- Closes a tall bay in the front of a wafer pod stocker and carries a small camera.
- Datum: where the middles of the left and lower seams cross. The right seam lies at 603 mm, the upper one at 1237 mm. All seams to the neighbouring panels are 4 mm wide.
- Two level rails stand behind, with their middles at heights 0 and 1237 mm. They are steel box section, 50 mm high and 30 mm deep, and their front faces lie 20 mm behind the cabinet's face. They can be drilled and reached from inside.
- Camera: 0.2 kg, with an M22 x 1.5 stem and a ring nut behind, 175 mm right and 1064 mm up.
- No screw heads may show in front.
- Load: own weight and the camera.
- Clean-room surroundings; wiped with alcohol.
- The yearly need is 24.

With 24 panels a year no press tool pays, so this is a tray of 1.5 mm DC01, punched, folded and powder-coated. It measures 599 x 1233 mm, half a seam inside each seam's middle. At this thickness it weighs about 10 kg; 3 mm sheet would double that for a panel that carries only a camera.

All four edges fold back 20 mm. That bridges the distance to the rails and stiffens a sheet held only at top and bottom.

The top and bottom edges turn in again by 13 mm and lie flat on the rails. Each of these lips has two drawn collars tapped M4. Screws come through the rails from inside, so the front stays plain. A collar gives 3 mm of thread, where the bare sheet would give 1.5. It stands toward the panel's hollow side and so doesn't hold the lip off the rail.

The camera's hole is 22.3 mm, for its 22 mm stem.

The part in build123d (millimetres):

```python
"""Camera panel. Its origin is the middle of the outer face, 301.5 right of the brief's datum and 618.5 above it; y is up, z points out of the front.

The seams and the camera are entered in the cabinet's coordinates, in which the datum lies at x = -1880, z = 1583.
"""

from collections import namedtuple
from build123d import *

SHEET = 1.5
PANEL_D, SEAM, LIP = 20, 4, 13  # a panel's depth, the gap between two, its return flange
BAY_SEAM, MID_SEAM = -1880, -1277  # upright seams of the front
TOP_SEAM = 2820
PORT_SEAM = 1583
COLLAR_H = 1.5
UP, DOWN, LEFT, RIGHT, FRONT, BACK = (0, 0, 1), (0, 0, -1), (-1, 0, 0), (1, 0, 0), (0, -1, 0), (0, 1, 0)
ACROSS = {UP: RIGHT, DOWN: RIGHT, FRONT: RIGHT, BACK: LEFT, RIGHT: BACK, LEFT: FRONT}
ABOVE = (Align.CENTER, Align.CENTER, Align.MIN)
HERE, CUT = Location(), Mode.SUBTRACT


def several(value):
    return value if isinstance(value, (list, tuple, range)) else [value]


def both(half, middle=0):
    return (middle - half, middle + half)


def seat(x, y, z, out=UP, along=None):
    """A place on a face, its z pointing out of that face."""
    return Location(Plane((x, y, z), along or ACROSS[out], out))


def grid(xs, ys, zs, out=UP, along=None):
    return [seat(x, y, z, out, along) for x in several(xs) for y in several(ys) for z in several(zs)]


def spread(frames, places):
    return [frame * place for frame in several(frames) for place in several(places)]


def boss(d, z0, z1, at=HERE, mode=Mode.ADD):
    with Locations(*spread(at, Pos(0, 0, z0))):
        Cylinder(d / 2, z1 - z0, align=ABOVE, mode=mode)


def bore(d, z0, z1, at=HERE):
    boss(d, z0, z1, at, CUT)


def collar(places, m=4, t=SHEET):
    """Drawn and tapped collars in sheet that lies under the places."""
    boss(m + t, -t - COLLAR_H, -t, places)
    bore(m, -t - COLLAR_H, 0, places)


def fold_x(path, t, xs):
    """Bent sheet whose section, a path of (y, z), runs along x."""
    extrude(Plane.YZ.offset(xs[0]) * bent(path, t), xs[1] - xs[0], dir=RIGHT)


def fold_y(path, t, ys):
    """Bent sheet whose section, a path of (x, z), runs along y."""
    extrude(Plane.XZ.offset(-ys[0]) * bent(path, t), ys[1] - ys[0], dir=BACK)


def outline(corners):
    """A polygon of (x, y) or (x, y, corner radius)."""
    if sum(a[0] * b[1] - b[0] * a[1] for a, b in zip(corners, [*corners[1:], corners[0]])) < 0:
        corners = corners[::-1]
    with BuildSketch() as shape:
        Polygon(*[corner[:2] for corner in corners], align=None)
        for x, y, radius in (corner for corner in corners if corner[2:] and corner[2]):
            fillet(shape.vertices().sort_by_distance((x, y, 0))[0], radius)
    return shape.sketch


def bent(path, t):
    """The section of sheet that lies on the left of a path. Bends have an inside radius of t, or a corner's third number."""
    points = [Vector(*corner[:2]) for corner in path]
    ways = [(b - a).normalized() for a, b in zip(points, points[1:])]
    near, far = [], []
    for corner, p, before, after in zip(path, points, [ways[0], *ways], [*ways, ways[-1]]):
        q = p + Vector(UP).cross(before + after) * (t / (1 + before.dot(after)))
        turn, r = before.cross(after).Z, corner[2] if corner[2:] else t
        radii = (0, 0) if abs(turn) < 1e-6 else (r + t, r) if turn > 0 else (r, r + t)
        near.append((p.X, p.Y, radii[0]))
        far.append((q.X, q.Y, radii[1]))
    return outline(near + far[::-1])


Panel = namedtuple("Panel", "place w h")
GAP = SEAM / 2
FACE = -PANEL_D  # y of the cabinet's front
PANEL_SCREW_END, PANEL_SCREW_EDGE = 80, 9


def front_panel(x0, x1, z0, z1, y=FACE):
    return Panel(seat((x0 + x1) / 2, y, (z0 + z1) / 2, FRONT), x1 - x0, z1 - z0)


def on_front(x, z, y=FACE):
    return seat(x, y, z, FRONT)


MID_X = (BAY_SEAM + GAP, MID_SEAM - GAP)
CAMERA_PANEL = front_panel(*MID_X, PORT_SEAM + GAP, TOP_SEAM - GAP)


def lip_seats(panel, depth):
    return spread(panel.place, grid(both(panel.w / 2 - PANEL_SCREW_END), both(panel.h / 2 - PANEL_SCREW_EDGE), -depth, DOWN))


def tray(panel, depth=PANEL_D, lip=0, r=SHEET):
    """A panel with four folded edges; lip: return flanges at top and bottom."""
    x, y = panel.w / 2, panel.h / 2
    rim = [(y, -depth, r), (y, 0, r), (-y, 0, r), (-y, -depth, r)]
    fold_x([(y - lip, -depth), *rim, (lip - y, -depth)] if lip else rim, SHEET, both(x - r - SHEET))
    fold_y([(x, -depth), (x, 0, r), (-x, 0, r), (-x, -depth)], SHEET, both(y - r - SHEET))


def on_panel(panel, places):
    """Those of the places that lie on a panel, in its own coordinates."""
    near = spread(panel.place.inverse(), places)
    return [p for p in near if abs(p.position.X) < panel.w / 2 and abs(p.position.Y) < panel.h / 2 and abs(p.position.Z) < 90]


def fixed_tray(panel, depth=PANEL_D):
    tray(panel, depth, LIP)
    collar(on_panel(panel, lip_seats(panel, depth)))


BUTTON_HOLE = 22.3
CAMERA = on_front(-1705, 2647)

with BuildPart() as sheet:
    fixed_tray(CAMERA_PANEL)
    bore(BUTTON_HOLE, -SHEET, 0, on_panel(CAMERA_PANEL, CAMERA))

result = sheet.part
```
